The drying unit of a floor robot trails behind it and swings 15° each way about an upright pivot; this part is that pivot's fixed housing. Take the underside of the 4.76 mm stainless carrier plate as datum: the plate has a 32.2 mm hole, and the top of the swinging arm lies 44.9 mm below. A shoulder screw, 20 mm across and 60 mm long, stands on the arm and runs in two flanged plastic bushes, 23 mm outside, 16.5 mm long overall, with flanges 30 mm across and 1.5 mm thick. About 60 N hang on the arm, 150 mm behind the pivot. Dirty water splashes it. One is fitted to each of 300 machines a year.

The hanging weight gives 60 × 0.15 = 9 N m, which the two bushes take as a couple. The farther apart they are, the lower the force, so the boss uses the screw's whole length. Two flanges and 0.3 mm of play leave 56.7 mm. The bushes' middles are then 41.7 mm apart and carry 216 N each, or 0.7 MPa on 20 × 15 mm.

I turn it from 304 bar, the same steel as the carrier, to which it is welded. The body is 37.3 mm across. A 32 mm neck goes up through the plate, and the shoulder 43.4 mm from the lower end bears on the plate's underside, which sets height and squareness before welding.

The bore is 23 mm right through, so both bush seats are cut in line. That has to wait for the weld, which runs round the upper seat and draws it in: I turn the bore to 22.6 mm, weld the boss to the carrier, then ream right through to 23 H7, as drawn, and press the bushes in last. The wall is 4.5 mm at the neck. Chamfers of 0.5 mm lead the bushes in.

CAD program (build123d, mm):

```python
"""Swing boss, as finished. Its lower end lies on z = 0 and z points up; the carrier plate's underside is at z = 43.39."""

import math
from build123d import *

T48 = 4.76
T64 = 6.35
HOOD_Z = (35, 132)
BEAM_Z = (46, 76)
BOSS_D = 38.1
BOSS_NECK = 32
BOSS_BORE = 23
PIVOT = (20, 60)
PIVOT_FLANGE = 1.5


def outline(*corners):
    """A face from corners (u, v) or (u, v, radius)."""
    face = Face(Wire.make_polygon([c[:2] for c in corners]))
    for c in corners:
        if len(c) > 2 and c[2]:
            face = face.fillet_2d(c[2], [min(face.vertices(), key=lambda v: math.dist((v.X, v.Y), c[:2]))])
    return face if face.normal_at().Z > 0 else -face


def turned(*profile):
    """A solid of revolution about z from corners (radius, z)."""
    return Solid.revolve(Plane.XZ * outline(*profile), 360, Axis.Z)


CARRIER_Z = HOOD_Z[1] - T48
ARM_TOP = BEAM_Z[1] + T64
BOSS_Z, BOSS_L = ARM_TOP + PIVOT_FLANGE, PIVOT[1] - 2 * PIVOT_FLANGE - 0.3
BOSS_SHOULDER = CARRIER_Z - BOSS_Z

r, neck, seat = BOSS_D / 2 - 0.4, BOSS_NECK / 2, BOSS_BORE / 2
with BuildPart() as boss:
    add(turned((seat + 0.5, 0), (r - 0.5, 0), (r, 0.5), (r, BOSS_SHOULDER), (neck, BOSS_SHOULDER), (neck, BOSS_L - 0.5), (neck - 0.5, BOSS_L), (seat + 0.5, BOSS_L), (seat, BOSS_L - 0.5), (seat, 0.5)))

result = boss.part
```
